Two sintered bronze bushes, 10 x 14 x 10 mm, guide a cylinder rod and must sit 8 mm apart in one 14 mm bore. We need the piece that keeps them there. The inner bush goes in first, then this piece, then the outer bush is pressed down against it with a small hand press. The 10 mm rod slides through at up to 1 m/s and must never touch it. The space is greased at assembly and isn't opened again. Quantity: 6,000 a year.

A plain sleeve does this, turned from drawn 6061-T6 tube so that little metal is cut away. Only its length matters closely: 8 mm, with both ends faced, sets the gap between the bushes.

The outside is 13.8 mm. It drops into the 14 mm bore by hand and doesn't add to the pressing force. The 11 mm hole is 0.5 mm clear of the rod all round when the sleeve is centred. The sleeve can sit 0.1 mm off centre in the bore, which still leaves 0.4 mm on the near side, so the rod never touches it. That room holds grease between the bushes. The wall is 1.4 mm, which gives the bushes a flat ring to bear on. Both outer edges are chamfered by 0.3 mm so that they don't catch on the way in.

CAD program (CadQuery, mm):

```python
"""Bush spacer."""

import cadquery as cq

EDGE = 0.3  # broken edges and lead-ins
SPACER_OD, SPACER_L = 13.8, 8
ROD_CLEAR_D = 11

result = (
    cq.Workplane("XY")
    .circle(SPACER_OD / 2)
    .extrude(-SPACER_L)
    .faces("<Z or >Z")
    .edges()
    .chamfer(EDGE)
    .cut(cq.Workplane("XY").circle(ROD_CLEAR_D / 2).extrude(-SPACER_L))  # the room round the rod holds grease
)
```
